A hose reel's gas shaft stands still while the drum turns on it. This plate closes that side of the case and holds the shaft. Distances are from the reel's mid-plane along the axis.

- The shaft's flange is 84 mm across and 7 mm thick, with its outer face at 120 mm. It has two M5 threads at 36 mm radius, opposite each other, and lies inside the plate.
- The shaft's head, with its fittings already on, reaches 27 mm from the axis and must pass through as the plate is put on.
- The case has four lips, 46 mm wide and 90° apart, out to radius 122.5 mm, between 110.7 and 113.5 mm. The plate locks on them with a 21° twist and one 2.9 mm radial screw at 109 mm, 50° counter-clockwise from the middle of a lip, seen from outside.
- A tug on the hose puts up to 400 N across the shaft, 12 mm inside the flange's outer face. Seal drag turns it either way with 1.1 Nm.
- Yearly need: 4,000.

The shaft must sit true to the case, so the plate's centre is a raised hub that fits round the flange with 0.2 mm of radial play. A tug then goes from the flange's edge into the hub and does not shear the screws. The hub's 3 mm face lies on the flange, and two 5.5 mm holes pass the M5 screws.

The central hole is 57 mm across. That lets the head through with 1.5 mm to spare a side, so the gas fittings can be sealed and tested before the case is closed.

PP, injection moulded with 3 mm walls, is enough for these loads. Four pairs of lugs reach under the case's lips with 0.2 mm of play. They are formed by mould pins through windows in the rim, which avoids slides. Stops end the twist in one direction. Against the other, the edge screw holds 1.1 / 0.126 = 9 N. Its hole is drilled after moulding.

The part in CadQuery (millimetres):

```python
"""Inlet plate. z = 0 is the reel's mid-plane, and z points out of the case. The plate goes on over the shaft's head, and its hub centres the shaft's flange."""

import cadquery as cq

WALL = 3
COLLAR_R = 114
LIP_R = 122.5
LIP_Z = 110.7
LIP_W = 46
LOCK_ANGLE = 230
LOCK_Z = 109
PLATE_R, PLATE_Z, FOOT_Z, RECESS_Z, RING_Z = 126, 117, 105, 114.5, 116
RINGS = [110, 89, 73, 56]
TICK_R, TICK_L, TICK_W, TICK_SPREAD = 120, 6.5, 2.5, 8.5
HOSE_D = 14
LINE = HOSE_D + 0.2  # spacing of the hoses wound on the drum
LANE = 2 * LINE
LANES = 6
LANE_Z = [(k - (LANES - 1) / 2) * LANE for k in range(LANES)]
NECK_L = 11
PORTS = (17, 45)
SHAFT_FLANGE_R = 42
SHAFT_FLANGE_T = 7
SHAFT_SCREW_R = 36
HEAD_HOLE = 57
BODY_Z = LANE_Z[0] - sum(PORTS) / 2
SHAFT_Z = NECK_L - BODY_Z
HUB_Z = SHAFT_Z + SHAFT_FLANGE_T


def plate_face():
    """Outer face of the plate, from the rim inward."""
    a, b, c, d = RINGS
    return [(a, PLATE_Z), (a - 1.5, RECESS_Z), (b, RECESS_Z), (b - 1, RING_Z), (c + 1, RING_Z), (c, RECESS_Z), (d, RECESS_Z), (d - 1, RING_Z)]


def side_plate(hub_out, hub_in, edge_hole):
    """Skirt, rings, twist lugs, stops and edge hole; the hub's outer and inner outlines are given."""
    inside = [(r + 0.5 * (-1) ** (k // 2), z - WALL) for k, (r, z) in enumerate(plate_face())]
    skirt = [(PLATE_R - WALL, PLATE_Z - WALL), (PLATE_R - WALL + 0.3, FOOT_Z), (PLATE_R + 0.6, FOOT_Z), (PLATE_R, PLATE_Z)]
    p = (
        cq.Workplane("XZ")
        .polyline([*hub_in[::-1], *inside[::-1], *skirt, *plate_face(), *hub_out])
        .close()
        .revolve(360, (0, 0, 0), (0, 1, 0))
        .edges()
        .filter(lambda e: e.geomType() == "CIRCLE" and abs(e.radius() - PLATE_R) < 0.01)
        .fillet(1.5)
    )
    p = p.cut(windows())

    # twist lugs, moulded through the windows above them
    x0, x1 = COLLAR_R + WALL + 0.5, PLATE_R - 1
    p = p.union(ticks(4, (x0 + x1) / 2, x1 - x0, TICK_W - 0.2, LIP_Z - 0.2, FOOT_Z + 1.5, 1))

    # stops: the plate twists home against the ends of the lips
    z0, z1 = LIP_Z - 2, PLATE_Z - WALL + 0.5
    stop = (
        cq.Workplane("XY")
        .box(LIP_R - 0.5 - (COLLAR_R + 2), 2.6, z1 - z0, centered=False)
        .translate((COLLAR_R + 2, -LIP_W / 2 - 2.6, z0))
    )
    for k in range(4):
        p = p.union(stop.rotate((0, 0, 0), (0, 0, 1), 90 * k))

    if edge_hole:
        screw = (
            cq.Workplane("YZ", origin=(LIP_R - 1, 0, LOCK_Z))
            .circle(3.2 / 2)
            .extrude(PLATE_R + 2 - (LIP_R - 1))
            .rotate((0, 0, 0), (0, 0, 1), LOCK_ANGLE)
        )
        p = p.cut(screw)
    return p


def ticks(pairs, r, length, width, z0, z1, draft):
    """Pairs of blocks around the rim, from z0 down to z1, narrowing toward z1."""
    down = cq.Plane(origin=(0, 0, z0), xDir=(1, 0, 0), normal=(0, 0, -1))
    left, right = [
        cq.Workplane(down)
        .polarArray(r, spread, 360, pairs)
        .rect(length, width)
        .extrude(z0 - z1, taper=draft)
        for spread in (-TICK_SPREAD, TICK_SPREAD)
    ]
    return left.union(right)


def windows():
    """The eight pairs of slots in a side plate's rim."""
    return ticks(8, TICK_R, TICK_L, TICK_W, PLATE_Z, LIP_Z - 0.2, 0.6)


edge_hole = True

bore, seat, top = HEAD_HOLE / 2, SHAFT_FLANGE_R + 0.2, HUB_Z + WALL
plate = side_plate(
    [(seat + 5, RING_Z), (seat + WALL, top), (bore, top)],
    [(seat + 2.3, RING_Z - WALL), (seat + 0.05, HUB_Z - 3), (seat, HUB_Z), (bore, HUB_Z)],
    edge_hole,
)
shaft_screws = (
    cq.Workplane("XY", origin=(0, 0, HUB_Z - 1))
    .pushPoints([(SHAFT_SCREW_R, 0), (-SHAFT_SCREW_R, 0)])
    .circle(5.5 / 2)
    .extrude(WALL + 2)
)

result = plate.cut(shaft_screws)
```
